A robot's thigh has two upright cheeks that carry the bearings of knee and hip. One web across the front and one across the rear tie them into a box. Datum: x = 0 in the leg's middle, z = 0 at the knee axis; the hip is at z = 235 mm.

- The cheeks' edges are flat, 12 mm wide and centred at x = -39 and x = 86.
- They have M5 threads at z = 55, 117.5 and 180.
- At the rear, 5 mm pins at z = 86 and 149 in each cheek must fix the alignment, once the bearings have been lined up at assembly.
- Cover shells are screwed on with M4 at x = ±83, z = 22 and 212. Inside, they leave room to x = ±100.
- A side force of 200 N acts at the hip with the knee held.
- 40 webs a year, front and rear.

The side force wants to slide one cheek up past the other: 200 x 235 / 125 = 376 N, or 188 N for each web. That is little, so a 6 mm plate of 6061-T6 cut by laser will do, and its thickness also gives the shells' M4 threads a hold.

The plate runs from x = -92 to 92, well past the left cheek, because the shells need their threads at ±83. A window of 84 x 138 mm saves about 0.18 kg. Above and below it stay bands 36 mm high; each takes 94 N over 84 mm, which bends it to about 3 MPa.

Six 5.5 mm holes take the M5 screws with play for lining up. The four pin holes are then reamed through the web into the cheeks. One pattern serves both places; at the front the pin holes stay empty.

CAD program (CadQuery, mm):

```python
"""Thigh web, drawn flat: y is the height above the knee axis, the brief's z. Here z runs through the plate, from its front face to its rear."""

import cadquery as cq


def both_sides(spots):
    """Each spot, and its mirror image in x."""
    return [(side * x, *rest) for x, *rest in spots for side in ((1, -1) if x else (1,))]


CLEAR = {2: 2.4, 2.5: 2.9, 3: 3.4, 4: 4.5, 5: 5.5, 6: 6.6, 8: 9, 10: 11}
LEAD_IN = 0.5
THIGH = 235
J40_MOUNT = 54 + 8  # output face to the back of the reducer's flange, and the collar
J40_PLATE_T = 12  # the plate that the cartridge is screwed to
LEG_X = 107
IDLER_X = 80
IDLER_T = 12
THIGH_WEB_Z = (12, 222)
THIGH_WEB_T = 6
THIGH_WEB_SCREWS = (55, THIGH / 2, THIGH - 55)
THIGH_DOWEL, THIGH_DOWELS_Z = (5, 12), (86, THIGH - 86)  # reamed through rear web and cheek once the bearings of knee and hip are in line
THIGH_SHELL_SCREWS = both_sides([(83, 22), (83, 212)])


def plan(xs, ys, radius):
    """A plate of the web's thickness with rounded corners."""
    return (
        cq.Workplane("XY")
        .center(sum(xs) / 2, sum(ys) / 2)
        .rect(xs[1] - xs[0], ys[1] - ys[0])
        .extrude(THIGH_WEB_T)
        .edges("|Z")
        .fillet(radius)
    )


THIGH_WEB_HOLES, THIGH_DOWELS = (
    [(x, z) for x in (J40_MOUNT - LEG_X + J40_PLATE_T / 2, IDLER_X + IDLER_T / 2) for z in row]
    for row in (THIGH_WEB_SCREWS, THIGH_DOWELS_Z)
)

half = IDLER_X + IDLER_T
web = (
    plan((-half, half), THIGH_WEB_Z, 5)
    .cut(plan((-22, 62), (THIGH_WEB_Z[0] + 36, THIGH_WEB_Z[1] - 36), 20))
    .faces(">Z")
    .workplane(origin=(0, 0, THIGH_WEB_T))
    .pushPoints(THIGH_WEB_HOLES)
    .hole(CLEAR[5])
    .pushPoints(THIGH_SHELL_SCREWS)
    .hole(4)
    # reamed holes with a lead-in
    .pushPoints(THIGH_DOWELS)
    .cskHole(THIGH_DOWEL[0], THIGH_DOWEL[0] + 2 * LEAD_IN, 90)
)

result = web
```
